- Closes the outer end of the gear reducer in a robot's wrist, and turns with its case.
- Datum: the outer face of the case's flange, 220 mm across. An O-ring, 176 mm bore and 3 mm thick, lies in a groove in that face.
- A plate on the case, 166 mm across, stands 11 mm out of the face.
- Twelve M8 screws of grade 12.9 on a 200 mm circle go through the cover and the flange into the wrist's yoke, and clamp all three. Their grip carries the joint's torque, 4,000 N m at peak.
- The yoke's rim surrounds the flange and the cover. It is 221 mm in bore, and stands 10 mm above the datum.
- The case has twelve grease passages, 18 mm wide, on a 116 mm circle, each in line with a screw. Fresh grease must be able to drive out the old.
- IP67; weld spatter and wash water. Weight here costs payload.
- 200 a year.

The cover follows what it covers. A 10 mm flange, 220 mm across, matches the case, and a low dome, 180 mm across, stands 22 mm high in all. Inside, a recess of 168 × 12 mm clears the plate's edge and face by 1 mm. The flat rim outside it presses the O-ring.

The dome leaves 3.5 mm beside the 13 mm screw heads. Two M12 threads, opposite each other over the grease passages, take plugs: grease goes in at one and out at the other.

Everything is round, so it is turned from 6061-T6, at about a third of steel's weight, then drilled in a jig and painted.

Aluminium has a price. Bare heads would bear on only 69 mm² each, so the cover would limit how far the screws that hold the reducer can be tightened. At a friction of 0.15, the peak of 4,000 N m asks 22 kN of each screw. Under a bare head that is 320 N/mm², and 6061-T6 yields at about 275, so bare heads would sink in before the joint was tight enough.

Each head therefore sits on a hardened steel washer, 16 mm across and 1.6 mm thick, which clears the dome by 2 mm. It bears on 137 mm², and the twelve add 22 g. Tightened to 37 N m, a screw pulls with about 24 kN, and the washer presses with 175 N/mm². Paint would creep under that and slacken the screws, so the washers' seats and the rim's underside are masked, and the washers are painted over once they are tight. That joint is to be tested.

The model, in build123d:

```python
"""Bend cover."""

import math
from collections import namedtuple
from build123d import *

EDGE = 0.5
MODULE, BACKLASH = 2, 0.16
SPLINE_MODULE = 0.5
SPLINE_SHIFT = 0.3
SPLINE_PLAY = 0.02
SMALL_DOWEL = 6
PITCH = {3: 0.5, 4: 0.7, 5: 0.8, 6: 1, 8: 1.25, 10: 1.5, 12: 1.75, 16: 2, 20: 1.5, 24: 2, 42: 1.5}
TAP_DRILL = {3: 2.5, 4: 3.3, 5: 4.2, 6: 5, 8: 6.8, 10: 8.5, 12: 10.2, 16: 14, 20: 18.5, 24: 22, 42: 40.5}
CLEARANCE = {3: 3.4, 4: 4.5, 5: 5.5, 6: 6.6, 8: 9, 10: 11, 12: 13.5, 16: 17.5}
DRILL_POINT = math.tan(math.radians(31))


def up(z):
    return Pos(0, 0, z)


def spin(angle):
    return Rot(0, 0, angle)


def polar(r, angle):
    return r * math.cos(math.radians(angle)), r * math.sin(math.radians(angle))


def bolt_circle(r, count, first=0):
    return [polar(r, first + 360 * k / count) for k in range(count)]


def each(place, spots):
    return [place * Pos(*spot) for spot in spots]


def belt(circles, inset=0):
    """The outline that runs anticlockwise round circles (x, y, r); a negative r is a hollow bend."""
    circles = [(Vector(x, y), r - inset) for x, y, r in circles]
    runs = []
    for (a, ra), (b, rb) in zip(circles, circles[1:] + circles[:1]):
        angle = math.atan2((b - a).Y, (b - a).X) - math.acos((ra - rb) / (b - a).length)
        out = Vector(math.cos(angle), math.sin(angle))
        runs.append((a + out * ra, b + out * rb, Vector(-out.Y, out.X)))
    edges = []
    for (start, end, way), following in zip(runs, runs[1:] + runs[:1]):
        edges += [Edge.make_line(start, end), Edge.make_tangent_arc(end, way, following[0])]
    return Wire(edges)


def polygon(points):
    return Face(Wire.make_polygon([Vector(*p) for p in points]))


def spun(points, place=Location()):
    """Points (r, z) revolved about z."""
    return Solid.revolve(polygon([(r, 0, z) for r, z in points]), 360, Axis.Z).moved(place)


def rod(d, z0, z1, place=Location()):
    return Solid.make_cylinder(d / 2, z1 - z0).moved(place * up(z0))


def block(x0, x1, y0, y1, z0, z1):
    return Solid.make_box(x1 - x0, y1 - y0, z1 - z0).moved(Pos(x0, y0, z0))


def cut(*shapes):
    add(list(shapes), mode=Mode.SUBTRACT)


Holes = namedtuple("Holes", "place spots d depth flat tap thread sink ream", defaults=(False, 0, 0, 0, False))


def drilled(place, spots, d, depth, ream=False):
    return [Holes(place, spots, d, depth, ream=ream)]


def tapped(place, spots, m, depth):
    return [Holes(place, spots, TAP_DRILL[m], depth + 3 * PITCH[m], tap=m, thread=depth)]


def tapped_through(place, spots, m, thick):
    return tapped(place, spots, m, thick + 2.5 * PITCH[m])


def hole_solids(h):
    r, mouth = h.d / 2, (h.tap or h.d) / 2
    side = [(h.sink / 2, 0), (r, r - h.sink / 2)] if h.sink else [(mouth, 0)]
    side += [(mouth, -h.thread), (r, -h.thread)] if h.tap else []
    tool = [(0, 1), (side[0][0], 1), *side, (r, -h.depth), (0, -h.depth - (0 if h.flat else r * DRILL_POINT))]
    return [spun(tool, place) for place in each(h.place, h.spots)]


def drill(patterns):
    if patterns:
        cut(*(solid for h in patterns for solid in hole_solids(h)))


def key_outline(width, length):
    return Face(belt([(0, (width - length) / 2, width / 2), (0, (length - width) / 2, width / 2)]))


def key_place(seat):
    """On the keyseat's floor, which faces +x."""
    return Plane((seat.d / 2 - seat.depth, 0, seat.z), (0, 1, 0), (1, 0, 0)).location


def key_solid(seat, height):
    return Solid.extrude(key_outline(seat.width, seat.length), (0, 0, height)).moved(key_place(seat))


def keyway(d, width, deep, z0, z1):
    return block(0, d / 2 + deep, -width / 2, width / 2, z0, z1)


Round = namedtuple("Round", "start outside inside lead", defaults=((), None))


def flank(start, steps, inside=False, edge=EDGE, lead=None):
    """The points (r, z) of one side, with its outer corners chamfered."""
    way, points, z0 = 1 if inside else -1, [], start
    for k, (d, z1) in enumerate(steps):
        free = [d > 0 and (not 0 <= j < len(steps) or way * (steps[j][0] - d) > 2.5 * edge) for j in (k - 1, k + 1)]
        points += [(d / 2 + way * edge, z0), (d / 2, z0 + edge)] if free[0] else [(d / 2, z0)]
        points += [(d / 2, z1 - edge), (d / 2 + way * edge, z1)] if free[1] else [(d / 2, z1)]
        z0 = z1
    if lead:
        points[:2] = [(steps[0][0] / 2 - lead[0], start), (steps[0][0] / 2, start + lead[1])]
    return [p for p, q in zip(points, [None] + points) if p != q]


def turn(shape, edge=EDGE):
    inside = flank(shape.start, shape.inside or [(0, shape.outside[-1][1])], True, edge)
    for _ in range(2):  # a blind bore leaves the axis
        if len(inside) > 2 and inside[-1][0] == inside[-2][0] == 0 and inside[-1][1] == inside[-2][1]:
            inside.pop()
        inside.reverse()
    revolve(polygon([(r, 0, z) for r, z in flank(shape.start, shape.outside, False, edge, shape.lead) + inside[::-1]]), Axis.Z)


def tooth_gap(teeth, module, backlash, shift=0, depth=2.4):
    """One flank of a tooth gap that is centred on +x, from the root to past the tip, as (r, angle)."""
    pitch_r, alpha = teeth * module / 2, math.radians(20)
    base, root = pitch_r * math.cos(alpha), pitch_r + (shift - 1.25) * module
    involute = lambda r: math.tan(math.acos(min(base / r, 1))) - math.acos(min(base / r, 1))
    half = ((math.pi - 4 * shift * math.tan(alpha)) * module + backlash) / 4 / pitch_r - involute(pitch_r)
    return [(r, half + involute(r)) for r in (root + module * depth * k / 4 for k in range(5))]


def gap_outline(side, shift=0):
    left, right = ([Vector(r * math.cos(a) - shift, way * r * math.sin(a)) for r, a in side] for way in (1, -1))
    return Wire([Edge.make_spline(right), Edge.make_line(right[-1], left[-1]), Edge.make_spline(left[::-1]), Edge.make_line(left[0], right[0])])


def grooves(side, count, first, z0, z1):
    """Equal grooves round z; first is in pitches from +x."""
    groove = Solid.extrude(Face(gap_outline(side)), (0, 0, z1 - z0))
    return [groove.moved(up(z0) * spin((k + first) * 360 / count)) for k in range(count)]


def tooth_gaps(teeth, z0, z1):
    """Between spur teeth, the first of which is centred on +x."""
    return grooves(tooth_gap(teeth, MODULE, BACKLASH), teeth, 0.5, z0 - 0.1, z1 + 0.1)


def spline_teeth(d):
    return round(d / SPLINE_MODULE) - 3


def spline_gap(d, play=SPLINE_PLAY):
    return tooth_gap(spline_teeth(d), SPLINE_MODULE, play, SPLINE_SHIFT, 2.5)


def spline_gaps(d, z0, z1):
    return grooves(spline_gap(d), spline_teeth(d), 0.5, z0 - 0.1, z1 + 0.1)


Reducer = namedtuple("Reducer", "length flange_d flange_z seat_d body_d nose_d nose pilot_d pilot case_bolts case_m carrier_bolts carrier_m dowel case_dowel carrier_dowel nose_first", defaults=(False,))
BEND = Reducer(78, 220, (-72, -50), 180, 178, 150, 24, 82, 6, bolt_circle(100, 12, 15), 8, bolt_circle(58, 12, 15), 10, SMALL_DOWEL, 0, 0, True)


def circlip_groove(clip):
    return rod(max(clip.groove, clip.seat + 1), clip.z, clip.z + clip.width) - rod(min(clip.groove, clip.seat - 1), clip.z, clip.z + clip.width)


BEND_COVER, BEND_COVER_PLUGS = Round(0, [(BEND.flange_d, 10), (180, 22)], [(168, 12), (0, 22)]), BEND.carrier_bolts[::6]
BEND_COVER_HOLES = drilled(up(10), BEND.case_bolts, CLEARANCE[8], 10) + tapped_through(up(22), BEND_COVER_PLUGS, 12, 10)  # each screw's head sits on a hardened washer, 16 across, on bare metal
shape = BEND_COVER
holes = BEND_COVER_HOLES
keyseats = ()
slots = ()
teeth = None
spline = None
circlips = ()

with BuildPart() as piece:
    turn(shape)
    drill(holes)
    for seat in keyseats:
        cut(key_solid(seat, 10))
    for slot in slots:
        cut(keyway(*slot))
    for clip in circlips:
        cut(circlip_groove(clip))
    gaps = tooth_gaps(*teeth) if teeth else []
    gaps += spline_gaps(*spline) if spline else []
    if gaps:
        cut(*gaps)

result = piece.part
```
